This upper half-housing of a waffle maker covers mains wiring and forms half of a loop handle, with a 92 x 40 mm opening at y 262 (mm; x from the middle, y from the heel, z outward from the joint). It carries a 118 mm wide tray at z 14.3, y 33 to 224, screwed at (±47, 46) and (±47, 200); 2 mm hinge leaves behind the tray, also screwed at (±47, 27), pivot y 21.5, z 0; a heel cover over the leaves, on the same screws at (±47, 27); a handle cover at (±40, 231), z 6.5; a plate catch that slides 3 mm between that cover and two ribs at x ±6, z 6, with its 9.4 mm wide spring box between the ribs; a heat shield at (±25, 140), z 33.5; a 30 x 13 lens at y 60, screwed at (±16.5, 67.5), z 35; a foot at y 176 and a stand bar at y 28.5; and a 31 mm wide latch on a 3 x 40 pin at y 294.5, z 11.5. The tray reaches 170 °C, the pin pulls with 100 N, the lid stops on its twin at 100° with 180 N, and 60,000 a year come from moulds with one slide.

A housing that touches a 170 °C tray and insulates mains wiring must not creep, so it is phenolic, injection moulded with 2.5 mm walls and sprayed outside. Phenolic is brittle, so the parts inside are screwed to drafted bosses: 8.5 mm with a 3.2 mm pilot for the main screws, 7 mm with 2.6 mm for the small ones.

Two side ledges and a cross wall carry the tray's edge and close the wiring room on three sides; the heel cover closes the heel end. The bosses under the hinge leaves stand 2 mm lower than the tray's back, to take the leaf.

The only slide forms the pin's hole, 3.3 mm wide and open at one side, so the pin is driven in from there. The slide's core passes through the steel that forms the inside, so the mould must be shut before the phenolic flows in, which rules out compression moulding. The pin bears on 4.2 mm in each cheek: 100 N / (2 x 4.2 x 3) gives 4 MPa. At the heel, a 36 mm wide pad lies on a 50° plane through the pivot; two such pads meet at 100°.

The model, in CadQuery:

```python
"""Lid shell."""

import cadquery as cq
from math import cos, pi, radians, sqrt, tan

LENGTH, HALF, FACE, STAND, WALL, DRAFT, PLAY = 299, 63, 45.5, 51, 2.5, 1.5, 0.3
RIM, RIM_R, SEAM, GAP_END, HEEL_R = 9, 1.5, 0.4, 229.5, 14
FORM = [(0, 56, 34.5), (1, 58, 37), (3.5, 60, 37.5), (7, 61, 37), (9, 62.5, 43), (17, HALF, FACE),  # y, half width, height
        *((y, HALF, FACE) for y in (32, 55, 110, 160, 192, 209)), (224, HALF, 38), (243, 62.5, 29), (264, 62, 22.5),
        (281, 56, 19.5), (291.5, 46.5, 18), (297, 35.5, 17), (298.5, 25, 12.5), (LENGTH, 15, 8)]
ARCH = [(0, 0), (0.01, 0.3), (0.03, 0.67), (0.18, 0.95), (0.53, 1), (0.9, 1)]  # in from the side and up, in heights
OVAL = [(1, 0), (1, 0.45), (0.78, 0.92), (0.3, 1)]  # a quarter of the grip opening
GRIP_Y, GRIP_W, GRIP_H, GRIP_FLARE, GRIP_R = 262, 92, 40, 6, 2.5
FOOT_Y, FOOT_D, FOOT_T, STEM_D = 176, 21, 2.5, 6
BAR_Y = 28.5
CUP_D, CUP_Z = 6.6, 40.5  # seat of the stand bar's spigot
LENS_Y, LENS_W, LENS_H = 60, 30, 13
LENS_SEAT = 35
LENS_HOLES = 33
BOSS = 8.5
PILOT = 3.2
SMALL_BOSS, SMALL_PILOT, SMALL_CLEAR = 7, 2.6, 3.4  # for 2.9 thread-cutting screws
PIVOT_Y = 21.5
HEEL_SLOPE = 54
LEAF_T = 2
OPENING = 100
STOP_W = 36
LATCH_W = 31
RECESS_Y = 289
NOSE_Y = 296.8
KNUCKLE_R = 4.5
AXLE_Y = LENGTH - KNUCKLE_R
AXLE_Z = 11.5
AXLE_D = 3
AXLE_L = 40
PLATE_L = 180
PLATE_Y = 131
FRONT = PLATE_Y + PLATE_L / 2
HOOK_Z = 6
FLOAT = 0.2  # the plate catch's play against the ribs behind it
CATCH_W = 24
CATCH_Y = FRONT + 3
CATCH_BACK = 11.5
WING = 3
TRAVEL = 3
RIDGE_Y = 9
SPRING_BOX = 9.4
SPRING_Y = CATCH_Y + RIDGE_Y + TRAVEL
COVER_T, COVER_Z, COVER_SEAT, POST_X = 2.3, 0.6, 6.5, 30
TRAY_T = 0.8
TRAY_Z = 13.5
TRAY_ENDS = (33, CATCH_Y)
TRAY_SEAT_X = 57
TRAY_BACK = TRAY_Z + TRAY_T
CLIP_REACH = 7.5
SHIELD_Y = 140
SHIELD_Z = 33.5
SHIELD_HOLES = 50
SCREW_X, HEEL_SCREW_Y, TRAY_SCREW_Y, FRONT_SCREW_Y = 47, 27, 46, 200
HEEL_SCREWS = [(s * SCREW_X, HEEL_SCREW_Y) for s in (1, -1)]
REAR_SCREWS = [(s * SCREW_X, TRAY_SCREW_Y) for s in (1, -1)]
FRONT_SCREWS = [(s * SCREW_X, FRONT_SCREW_Y) for s in (1, -1)]
COVER_SCREWS = [(s * 40, 231) for s in (1, -1)]
SHIELD_SCREWS = [(s * SHIELD_HOLES / 2, SHIELD_Y) for s in (1, -1)]
LENS_SCREWS = [(s * LENS_HOLES / 2, LENS_Y + CLIP_REACH) for s in (1, -1)]


def block(x, y, w, l, z0, z1, taper=DRAFT):
    """A block of w x l at z0 that narrows toward z1; a negative taper widens it."""
    height = abs(z1 - z0)
    lean = height * tan(radians(taper))
    plane = cq.Plane(origin=(x, y, z0), xDir=(1, 0, 0), normal=(0, z0 - z1, 0))
    return (
        cq.Workplane(plane)
        .wedge(w, height, l, lean, lean, w - lean, l - lean, centered=(True, False, True))
        .val()
    )


def pegs(places, d, z0, z1, taper=DRAFT):
    """Round bosses or holes of diameter d at z0 that narrow toward z1."""
    height, up = abs(z1 - z0), cq.Vector(0, 0, z1 - z0)
    tip = d / 2 - height * tan(radians(taper))
    points = [cq.Vector(x, y, z0) for x, y in places]
    return [cq.Solid.makeCone(d / 2, tip, height, p, up) if taper else cq.Solid.makeCylinder(tip, height, p, up)
            for p in points]


def outline(corners):
    """A sketch through corners (u, v) or (u, v, radius)."""
    points = [c[:2] for c in corners]
    sketch = cq.Sketch().polygon(points + points[:1])
    for u, v, radius in (c for c in corners if len(c) == 3):
        sketch = sketch.vertices(cq.selectors.NearestToPointSelector((u, v, 0))).fillet(radius).reset()
    return sketch


def smooth(points):
    """The uniform cubic B-spline that has these control points and starts and ends on the outer two."""
    p, spans = [cq.Vector(*c) for c in points], len(points) - 3
    knots = [p[0]]
    for i in range(1, spans):
        low, high = max(i - 2, 0), min(i + 2, spans)
        a = p[i] + (p[i + 1] - p[i]) * ((i - low) / (i + 1 - low))
        b = p[i + 1] + (p[i + 2] - p[i + 1]) * (1 / (high - i + 1))
        knots.append((a + b) * 0.5)
    knots.append(p[-1])
    tangents = [(p[1] - p[0]) * 3, (p[-1] - p[-2]) * 3]
    return cq.Edge.makeSpline(knots, tangents=tangents, parameters=[float(i) for i in range(spans + 1)], scale=False)


def mirrored(right):
    return smooth(right + [(-x, y, z) for x, y, z in reversed(right)])


def arch(y, half, high):
    """The cross-section of a shell."""
    top = mirrored([(half - u * high, y, v * high) for u, v in ARCH])
    return cq.Wire.assembleEdges([top, cq.Edge.makeLine(cq.Vector(-half, y, 0), cq.Vector(half, y, 0))])


def body(inset=0):
    """The shell's outer form, or the room that lies inset inside it."""
    guide, sections = smooth(FORM), []
    fine = guide.positions([k / 1500 for k in range(1501)])
    for place in guide.positions([(1 - cos(pi * k / 50)) / 2 for k in range(51)]):
        y, half, high = place.toTuple()
        if inset:
            y = inset + y * (1 - 2 * inset / LENGTH)
            near = [(p, sqrt(inset**2 - (p.x - y) ** 2)) for p in fine if abs(p.x - y) < inset]
            half, high = min(p.y - d for p, d in near), min(p.z - d for p, d in near)
        sections.append(arch(y, half, high))
    return cq.Solid.makeLoft(sections)


def grip(grow=0):
    """The flared opening of the loop handle."""
    rings = []
    for z in (-1, FACE):
        g = grow + z * tan(radians(GRIP_FLARE))
        halves = [mirrored([((GRIP_W / 2 + g) * u, GRIP_Y + s * (GRIP_H / 2 + g) * v, z) for u, v in OVAL]) for s in (1, -1)]
        rings.append(cq.Wire.assembleEdges(halves))
    return cq.Solid.makeLoft(rings, True)


def heel(z, slope=HEEL_SLOPE):
    """The place at height z on a slope through the pivot."""
    return PIVOT_Y - z / tan(radians(slope)), z


def across(corners, reach=2 * HALF):
    """A side outline drawn right across."""
    return cq.Workplane("YZ", origin=(-reach, 0, 0)).placeSketch(outline(corners)).extrude(2 * reach)


def under_rim():
    """All that lies below the shell's stepped rim."""
    return across([(-60, 35), heel(35), (*heel(RIM), HEEL_R), (GAP_END - 0.3, RIM, 4), (GAP_END + 0.3, SEAM, 2),
                   (LENGTH + 60, SEAM), (LENGTH + 60, -60), (-60, -60)])


def latch_notch(z):
    """The room for the latch's knuckle, from its pin to the height z. The open latch lies back on its outer edge."""
    return block(0, LENGTH, LATCH_W + 2 * PLAY, 2 * (LENGTH - RECESS_Y), AXLE_Z, z, taper=-1)


def shell_outside():
    part = (
        cq.Workplane(obj=body())
        .cut(grip())
        .edges()
        .filter(lambda e: e.BoundingBox().zmin > RIM)
        .fillet(GRIP_R)
    )
    foot = (  # foot boss
        cq.Workplane("XZ", origin=(0, FOOT_Y, 0))
        .placeSketch(outline([(0, FACE - 2), (17, FACE - 2), (17, FACE - 0.8), (13, FACE + 0.6, 3), (12.3, STAND - 1, 1.2), (0, STAND - 1)]))
        .revolve(360, (0, 0, 0), (0, 1, 0))
    )
    part = part.union(foot)
    holes = pegs([(0, FOOT_Y)], FOOT_D + PLAY, STAND - FOOT_T, STAND, -DRAFT) + pegs([(0, FOOT_Y)], STEM_D, FACE, STAND, 0)
    holes += pegs([(0, BAR_Y)], CUP_D, CUP_Z, STAND, -DRAFT) + pegs([(0, BAR_Y)], SMALL_CLEAR, CUP_Z - 3, STAND, 0)
    for hole in holes:
        part = part.cut(hole)
    lens = (
        cq.Workplane(origin=(0, LENS_Y, FACE - 4))
        .sketch()
        .rect(LENS_W, LENS_H)
        .vertices()
        .fillet(LENS_H / 2 - 0.1)
        .finalize()
        .extrude(STAND - FACE + 4, taper=-DRAFT)
    )
    part = (
        part.cut(lens)
        .cut(latch_notch(FACE))
        .cut(under_rim())
        .edges()
        .filter(lambda e: e.Length() > PLATE_L and e.BoundingBox().zmax < RIM + 0.1)
        .fillet(RIM_R)
    )
    stop = across([heel(30, slope=OPENING / 2), heel(18, slope=OPENING / 2), (PIVOT_Y, 30)])
    return part.union(stop.intersect(block(0, 1.9, STOP_W, 3, 30, 18)))  # the two pads meet when the lid is open


def shell_room():
    """The room inside a shell, less its bosses and ribs"""
    bosses = [(HEEL_SCREWS + REAR_SCREWS, TRAY_BACK + LEAF_T), (FRONT_SCREWS, TRAY_BACK), (COVER_SCREWS, COVER_SEAT)]
    small = [(SHIELD_SCREWS, SHIELD_Z), (LENS_SCREWS, LENS_SEAT)]
    solid = [block(0, 0, 2 * HALF, 8, RIM, STAND), *pegs([(0, BAR_Y)], CUP_D + 2 * WALL, CUP_Z - WALL, STAND, -DRAFT)]
    solid += [p for places, z in bosses for p in pegs(places, BOSS, z, STAND, -DRAFT)]
    solid += [p for places, z in small for p in pegs(places, SMALL_BOSS, z, STAND, -DRAFT)]
    solid += [block(x * 1.2, y, 16, 2, TRAY_BACK + 4, STAND, taper=-1) for x, y in HEEL_SCREWS + REAR_SCREWS + FRONT_SCREWS]
    # The tray lies on two ledges and a cross wall, which shut the wiring room on three sides and take the closing force
    solid += [block(s * (TRAY_SEAT_X + 5), sum(TRAY_ENDS) / 2, 10, TRAY_ENDS[1] - TRAY_ENDS[0], TRAY_BACK, STAND, taper=-0.6) for s in (1, -1)]
    solid.append(block(0, TRAY_ENDS[1] - 0.3, 2 * HALF, 2, TRAY_BACK, STAND, taper=-0.6))
    rail = SPRING_BOX / 2 + PLAY + 1  # the catch slides on two ribs and is guided between them; a third lies behind its spring
    solid += [block(x, CATCH_Y + PLAY + 10, 2, 20, z, STAND, taper=-0.6) for x, z in ((rail, HOOK_Z), (-rail, HOOK_Z), (0, CATCH_BACK + FLOAT))]
    solid += pegs([(-POST_X, RECESS_Y), (POST_X, RECESS_Y)], 4, COVER_Z + COVER_T, STAND, -DRAFT)  # rests for the handle cover
    solid += [block(s * (CATCH_W / 2 + WING + 1.5), SPRING_Y + 2, 2, 8, COVER_Z + COVER_T, STAND, taper=-0.6) for s in (1, -1)]
    solid.append(block(0, LENGTH - 5, LATCH_W + 10, 26, COVER_Z + COVER_T + PLAY, STAND, taper=-DRAFT))
    solid.append(block(0, NOSE_Y + 1, LATCH_W + 2 * WALL + 1, 2 * WALL + 2, -1, STAND, taper=-DRAFT))  # wall of the latch recess
    holes = [p for places, z in bosses for p in pegs(places, PILOT, z - 0.5, z + 13.5, 0.5)]
    holes += [p for places, z in small for p in pegs(places, SMALL_PILOT, z - 0.5, FACE - 1.8, 0.5)]
    holes += pegs([(0, FOOT_Y)], FOOT_D, FACE - 5, STAND - FOOT_T - WALL, 10)
    holes.append(latch_notch(-1))
    room = body(WALL).cut(grip(WALL)).clean()
    return room.cut(*solid).clean().fuse(*holes).clean()


def pin_hole():
    """The latch pin is driven in from the -x side; the hook's pull takes up its play"""
    start = AXLE_L / 2 + 1.5
    return cq.Solid.makeCylinder((AXLE_D + PLAY) / 2, start + HALF + 12,
                                 cq.Vector(start, AXLE_Y, AXLE_Z + PLAY / 2), cq.Vector(-1, 0, 0))


result = shell_outside().cut(shell_room()).cut(pin_hole())
```
